Please design the undriven roll of a three-roll bender. It presses from outside the ring and follows the bar.

It turns on a greased 17.95 mm steel axle, between a 22 mm shoulder and a circlip groove that starts 34.7 mm further out. Grease comes out of the axle at the middle of that length.

Flat bar up to 25 x 5 mm runs with its inner edge 9.7 mm from the shoulder and must be kept from wandering inwards. Round rod of 6 mm runs with its centre 16.7 mm from the shoulder and must not wander at all. The roll inside the ring is 32 mm in diameter, 36 mm over its collar, with its axis 41 mm away; the bar passes between the two.

The load is 2.45 kN from cold mild steel bar, with mill scale on it. Yearly quantity: 3,000.

Scaly bar under 2.45 kN would wear a soft roll, so this is 42CrMo4, turned, hardened, ground in the bore and blackened.

It is 34.5 mm long, which leaves 0.2 mm of float on the axle. The band is 32 mm in diameter and 25 mm wide, with a 1 mm chamfer at its outer end. Behind it a 36 mm collar, 9.5 mm long, guides the edge of flat bar. The two collars stay 41 - 36 = 5 mm apart.

Rod runs in a groove 2 mm deep, with flanks at 40° to the radius and a 2.5 mm round bottom. A 6 mm rod rests on both flanks and clears the bottom by 0.3 mm, so it centres itself. Under the groove 5 mm of wall is left over the 18 mm bore.

The bore runs straight on the axle: 2450 / (18 x 34.5) = 4 MPa on average, which greased steel takes at hand speed without a bush.

The part in FreeCAD (millimetres):

```python
"""Idle roll."""

from math import cos, radians, sin, tan

import FreeCAD as App
import Part
from FreeCAD import Vector


def polar(radius, angle):
    return Vector(radius * cos(radians(angle)), 0, radius * sin(radians(angle)))


BORE = 18
CHAMFER = 0.5
ROLL_D, ROLL_L, COLLAR_D, COLLAR_L, ROLL_EDGE = 32, 34.5, 36, 9.5, 1  # 25 mm of band for flat bar
GROOVE_R, GROOVE_FLANK, GROOVE_DEPTH, GROOVE_AT = 2.5, 40, 2, 16.5  # rod to 6.5 wedges between the flanks
GROOVE_CENTRE = ROLL_D / 2 - GROOVE_DEPTH + GROOVE_R  # of the groove's round bottom

apex = Vector(GROOVE_CENTRE - GROOVE_R / sin(radians(GROOVE_FLANK)), 0, GROOVE_AT)
flanks = [apex + polar(3 * GROOVE_R, side * GROOVE_FLANK) for side in (-1, 1)]
tangents = [apex + polar(GROOVE_R / tan(radians(GROOVE_FLANK)), side * GROOVE_FLANK) for side in (-1, 1)]
bottom = Vector(GROOVE_CENTRE - GROOVE_R, 0, GROOVE_AT)
profile = Part.Wire([
    Part.LineSegment(flanks[0], tangents[0]).toShape(),
    Part.Arc(tangents[0], bottom, tangents[1]).toShape(),
    Part.LineSegment(tangents[1], flanks[1]).toShape(),
    Part.LineSegment(flanks[1], flanks[0]).toShape(),
])
groove = Part.Face(profile).revolve(Vector(0, 0, 0), Vector(0, 0, 1), 360)

collar = Part.makeCylinder(COLLAR_D / 2, COLLAR_L)
collar = collar.makeChamfer(CHAMFER, [e for e in collar.Edges if isinstance(e.Curve, Part.Circle)])

roll = Part.makeCylinder(ROLL_D / 2, ROLL_L)
top_edges = [e for e in roll.Edges if isinstance(e.Curve, Part.Circle) and e.Curve.Center.z > ROLL_L / 2]
roll = roll.makeChamfer(ROLL_EDGE, top_edges)

roll = roll.fuse(collar).cut(groove).cut(Part.makeCylinder(BORE / 2, ROLL_L))

result = roll.removeSplitter()
Part.show(result)
```
